Two posts carry a satellite terminal above a cargo drone, and this is the lower, upright half of the left one, which also leads the cables up. Heights count from its foot: the hull's end wall beside it has 9 mm holes at 30 and 140 mm and a cable opening at 85 mm, through which two 6 mm leads come in; at 490 mm a leaning upper half is welded on, 18° off upright toward the rear. When a branch catches the terminal, 848 mm up, this post's share is 250 N fore and aft; rain must not get into the hull, and 200 posts a year are wanted.

The branch bends the post most at its upper screw: 250 × 0.708 = 177 Nm. A 40 mm square tube with 2 mm walls in S355 sees about 75 MPa there, with the holes taken off. The tube is also the cable duct, so the leads need no cover of their own.

It is sawn to length, square at the foot and at 9° on top. With the same cut on the upper half, the two ends match and make the 18° bend.

Two 9 mm holes in the wall toward the hull take M8 screws. Opposite each is a 16 mm hole, through which the screw and its key go in, so the head clamps one wall and can't crush the tube. A 22 mm hole between them lets the leads in and has room for a sealing grommet.

CAD program (FreeCAD, mm):

```python
"""Left lower post, drawn lying down: x runs up the post from its foot, and +y points to the hull."""

import math
import FreeCAD as App
import Part
from FreeCAD import Vector

POST = 40
POST_WALL = 2
POST_R = 4
POST_KNEE_Z = 870
POST_LEAN = 18
POST_FOOT_Z, POST_SCREWS, POST_CABLE_Z = 380, (410, 520), 465
CABLE_HOLE = 22
CLEAR = {3: 3.4, 4: 4.5, 5: 5.5, 6: 6.6, 8: 9, 10: 11, 12: 13, 16: 17}


def tan(degrees):
    return math.tan(math.radians(degrees))


def rounded_bar(size, corner, start, length):
    """A square bar along x, centred on the axis, with rounded long edges."""
    bar = Part.makeBox(length, size, size, Vector(start, -size / 2, -size / 2))
    long_edges = [e for e in bar.Edges if e.BoundBox.XLength > length / 2]
    return bar.makeFillet(corner, long_edges)


def tube(stock, length, end=0):
    """A length of square tube (size, wall, corner radius) along x; a mitre moves its cut by tan x y."""
    size, wall, corner = stock
    outer = rounded_bar(size, corner, -size, length + 2 * size)
    inner = rounded_bar(size - 2 * wall, max(corner - wall, 0.5), -2 * size, length + 4 * size)
    side = Part.makePolygon([
        Vector(0, -size, -size),
        Vector(length - size * tan(end), -size, -size),
        Vector(length + size * tan(end), size, -size),
        Vector(0, size, -size),
        Vector(0, -size, -size),
    ])
    return outer.cut(inner).common(Part.Face(side).extrude(Vector(0, 0, 2 * size)))


POST_STOCK = (POST, POST_WALL, POST_R)
LOWER_POST_HOLES = [(z - POST_FOOT_Z, (0, s, 0), d) for z in POST_SCREWS for s, d in ((1, CLEAR[8]), (-1, 16))]
CABLE_POST_HOLES = LOWER_POST_HOLES + [(POST_CABLE_Z - POST_FOOT_Z, (0, 1, 0), CABLE_HOLE)]
holes = CABLE_POST_HOLES

length = tube(POST_STOCK, POST_KNEE_Z - POST_FOOT_Z, POST_LEAN / 2)
for x, way, diameter in holes:
    out = Vector(*way)
    length = length.cut(Part.makeCylinder(diameter / 2, POST / 4, Vector(x, 0, 0) + out * (POST / 2), out * -1))

result = length
Part.show(result)
```
